Design the ring that seals a 39 mm chromed ball in a water valve. Distances run from the ball's centre along the pipe. The ring sits in a 35 mm pocket that starts at 13.8 mm and has its floor at 16.2 mm. The port through the floor is 25 mm. Inside a diameter of 28.8 mm that floor can be a ledge only 0.8 mm thick, so keep the standing load outside it.

It has to seal at low pressure as well as at 13.8 bar, when the water pushes the shut ball onto it with about 680 N. Lengths in the stack vary by about 0.2 mm, and the seal must follow. It must also stay in its pocket while the ball is still out. Low friction matters, because the valve is turned by hand. Water up to 80 °C. Two per valve, so 200,000 a year.

Low friction in hot water points to PTFE. It can't be injection moulded, so the ring is turned from sintered tube.

A solid ring would be too stiff to follow 0.2 mm of variation. This one works as a cone spring. It stands on a heel outside 33 mm diameter, over solid metal, and its back is relieved from there to 0.6 mm at the bore. The lip can flex into that space. Drawn free, it reaches 0.2 mm into the ball, which I estimate gives 220 N of preload. Under pressure the lip moves back further, until the pocket's floor supports it.

The front is dished at 38°, close to the ball's slope at the port. The bore is 25 mm, flush with the port. An outside diameter of 35.09 mm gives a light press in the pocket, and a small chamfer at the back helps it in.

The model, in FreeCAD:

```python
"""Seat. A cone spring, drawn free: its lip reaches into the ball by the preload. Its origin is the ball's centre."""

from math import radians, sqrt, tan
import FreeCAD as App
import Part
from FreeCAD import Vector

EDGE = 0.2
PORT_D = 25
BALL_D = 39
POCKET_D, SEAT_FRONT, SEAT_BACK = 35, 13.8, 16.2
SEAT_TIGHT = 0.09  # holds a seat until the ball traps it
SEAT_HEEL_D, SEAT_RELIEF, SEAT_CONE = 33, 0.6, 38  # it stands on its heel, and its lip flexes into the relief behind
SEAT_PRELOAD = 0.2  # the ball pushes each lip back so far, with about 220 N
SEAT_LIP = sqrt(BALL_D ** 2 - PORT_D ** 2) / 2 - SEAT_PRELOAD
SEAT_DISH = [(PORT_D / 2, SEAT_LIP), (PORT_D / 2 + (SEAT_LIP - SEAT_FRONT) / tan(radians(SEAT_CONE)), SEAT_FRONT)]

r = (POCKET_D + SEAT_TIGHT) / 2
profile = [
    *SEAT_DISH,
    (r, SEAT_FRONT),
    (r, SEAT_BACK - EDGE),
    (r - EDGE, SEAT_BACK),
    (SEAT_HEEL_D / 2, SEAT_BACK),
    (PORT_D / 2, SEAT_BACK - SEAT_RELIEF),
]
wire = Part.makePolygon([Vector(x, 0, z) for x, z in profile + profile[:1]])
seat = Part.Face(wire).revolve(Vector(0, 0, 0), Vector(0, 0, 1), 360)

result = seat
Part.show(result)
```
